- Short axle for a guide roller in a forklift's mast or reach carriage: 16 a truck, 4,800 a year.
- It joins a steel plate or rail, 14 mm thick or more, with a 24 mm hole. Measure outwards from that plate's face.
- The roller has a 45 mm bore and a 26 mm wide inner ring. Its load acts 22 mm out: 28 kN at worst, on a front reach roller when the truck brakes with the load up.
- The guiding rail's web is 40 mm out.
- A bronze wear plug sits in the axle's end and bears on that web with up to 8.3 kN. It has a 32 × 7 mm head and an M16 shank 20 mm long.
- The plug is set with a key from behind the plate, then locked by an M16 set screw.
- Greased, cold, slow rolling.

The stub must be weldable and round, with a thread on its axis, so I turn it from S355 bar in two set-ups.

A 23.8 mm spigot, 10 mm long, centres it in the plate. The 58 mm flange, 6 mm thick, gives the weld a long circle and the roller's ring a shoulder. The 45 mm seat then runs to 32 mm, where a circlip groove holds the ring.

An M16 thread runs right through, so key and set screw reach the plug from behind, in the mast with the next frame raised clear. A 33 mm recess in the end takes the plug's head and lets it be drawn in for adjustment. The stub ends at 38.5 mm, so only bronze can touch the web.

At the shoulder the load bends the seat by 28 kN × 16 mm = 448 N m. The 45 mm section with its 16 mm hole has 8,800 mm³, so the stress is 51 MPa.

CAD program (FreeCAD, mm):

```python
"""Roller stub. Tapped right through for its wear plug.."""

import FreeCAD as App
import Part
from FreeCAD import Vector

CIRCLIP = {25: (23.9, 1.2, 1.3, 3), 30: (28.6, 1.5, 1.6, 3.5), 45: (42.5, 1.75, 1.85, 4.7)}  # DIN 471: groove, ring thickness, groove width, ring width
GAP = 4
RAIL_WIDE = 50
RAIL_WALL = 14
ROLLER_BORE, ROLLER_SEAT, ROLLER_RING, ROLLER_PLAY, STUB_SPIGOT = 45, 6, 26, 0.25, 24
ROLLER_TIP = GAP + RAIL_WIDE - RAIL_WALL - ROLLER_PLAY
WEAR_PLUG = (32, 7)
PLUG_THREAD = (16, 20)


def spun(profile):
    """A feature revolved from (r, z) corners."""
    points = [Vector(r, 0, z) for r, z in profile]
    face = Part.Face(Part.makePolygon(points + points[:1]))
    return face.revolve(Vector(0, 0, 0), Vector(0, 0, 1), 360)


STUB_CLIP = ROLLER_SEAT + ROLLER_RING
PLUG_SEAT, STUB_END = ROLLER_TIP - WEAR_PLUG[1], 38.5
STUB = [(STUB_SPIGOT / 2 - 1.1, -10), (STUB_SPIGOT / 2 - 0.1, -9), (STUB_SPIGOT / 2 - 0.1, 0), (29, 0), (29, ROLLER_SEAT), (ROLLER_BORE / 2, ROLLER_SEAT),
    (ROLLER_BORE / 2, STUB_CLIP), (CIRCLIP[45][0] / 2, STUB_CLIP), (CIRCLIP[45][0] / 2, STUB_CLIP + CIRCLIP[45][2]), (ROLLER_BORE / 2, STUB_CLIP + CIRCLIP[45][2]),
    (ROLLER_BORE / 2, STUB_END - 1), (ROLLER_BORE / 2 - 1, STUB_END)]
STUB_BORE = [(WEAR_PLUG[0] / 2 + 0.5, STUB_END), (WEAR_PLUG[0] / 2 + 0.5, PLUG_SEAT - 2), (PLUG_THREAD[0] / 2, PLUG_SEAT - 2)]  # the plug can be drawn in by 1.25

stub = spun([*STUB, *STUB_BORE, (PLUG_THREAD[0] / 2, STUB[0][1])])

result = stub
Part.show(result)
```
